- The fixed block round which a portable bender wraps reinforcing bar of 4 to 22 mm. Datum: the axis of the post that carries it, and the post's seat.
- Post: oblong, 34 × 28 mm, long side along the thrust, 31.2 mm high, with an 8 mm root radius. A 42 mm cap screwed on top keeps the former on.
- Fork: 82 mm wide inside. Its tips start 46.5 mm from the post axis and advance 51 mm.
- Bar lies on ledges 4 mm above the seat. 22 mm bar needs a gap of at least 25 mm at rest, for its ribs.
- With that gap, 8 mm bar would need about 54 mm of stroke to reach 90°. The user must be able to change over for bar under 14 mm by taking out only the cap screw.
- Thrust on the former: 90 kN.
- Used outdoors among mill scale. 3,000 a year.

One block serves both ranges of bar, because it has two working ends and can be lifted off and turned round. It is milled from 42CrMo4, hardened against the ribs of the bar, and blackened.

The small end has an 18 mm radius. With 22 mm bar on both sides it takes 36 + 44 = 80 mm of the 82 mm fork, but over ribs at 25 mm it takes 36 + 50 = 86 mm, so the fork cannot press the legs parallel. A 90° bend does not need that: each leg still leans out at 45°, against the tips, after about 30 mm of stroke. But from about 39 mm the tips would wedge the ribbed bar against the block, and nothing stops them before 51 mm. The tool must carry a warning to let go of the trigger as soon as 22 mm bar is bent. Its face stands 21 mm from the post axis, which leaves a gap of 46.5 − 21 = 25.5 mm. The other end has a 23 mm radius and stands 32 mm out, so thin bar starts 11 mm nearer.

The eye is 0.3 mm larger than the post each way. At the small end the wall is only 3.85 mm, but it is squeezed between bar and post rather than bent. The post takes 90,000/(28 × 23) = 140 MPa above its root radius.

The eye's mouth is rounded 8 mm to clear that root, which at the small end cuts away the lowest 1.2 mm of the wall, below the bar. At 31 mm high, the block is 0.2 mm lower than the post, so the cap does not clamp it. A notch on top shows which way it is turned.

The part in build123d (millimetres):

```python
"""Former."""

import math
from build123d import *

CENTRE = [(0, 0)]
ROOT_R = 8
POST_L = 34
POST_W = 28
POST_ROOT = ROOT_R
FORMER_H, HEEL_X, HEEL_R = 31, -9, 23  # turned heel to the shoe, it stands 11 nearer for bar under 14
TOE_X, TOE_R = 3, 18  # with bar of 22 round it, 80 wide without the ribs
NOTCH, NOTCH_W, NOTCH_DEEP = (-5, -HEEL_R), 8, 1.5


def pins(plane, places, d, length, mode=Mode.ADD):
    with Locations(*[plane.location * Pos(u, v, length / 2) for u, v in places]):
        Cylinder(d / 2, abs(length), mode=mode)


def holes(plane, places, d, depth):
    """Holes into the plane; a negative depth goes the other way."""
    pins(plane, places, d, -depth, Mode.SUBTRACT)


def level(z, way=1):
    return Plane((0, 0, z), (1, 0, 0), (0, 0, way))


flank = math.degrees(math.acos((HEEL_R - TOE_R) / (TOE_X - HEEL_X)))
with BuildPart() as former:
    with BuildSketch():
        with BuildLine():
            toe, heel = CenterArc((TOE_X, 0), TOE_R, -flank, 2 * flank), CenterArc((HEEL_X, 0), HEEL_R, flank, 360 - 2 * flank)
            Line(toe @ 1, heel @ 0)
            Line(heel @ 1, toe @ 0)
        make_face()
    extrude(amount=FORMER_H)
    with BuildPart(mode=Mode.SUBTRACT) as eye:  # its mouth is rounded to the post's root
        pins(level(0), CENTRE, 2 * POST_L, -1)
        with BuildSketch():
            SlotOverall(POST_L + 0.3, POST_W + 0.3)
        extrude(amount=FORMER_H)
        fillet(eye.faces().filter_by(lambda f: f.inner_wires())[0].inner_wires()[0].edges(), POST_ROOT)
    chamfer(former.faces().sort_by(Axis.Z)[-1].outer_wire().edges(), 0.6)
    holes(level(FORMER_H), [NOTCH], NOTCH_W, NOTCH_DEEP)  # shows which way it is turned

result = former.part
```
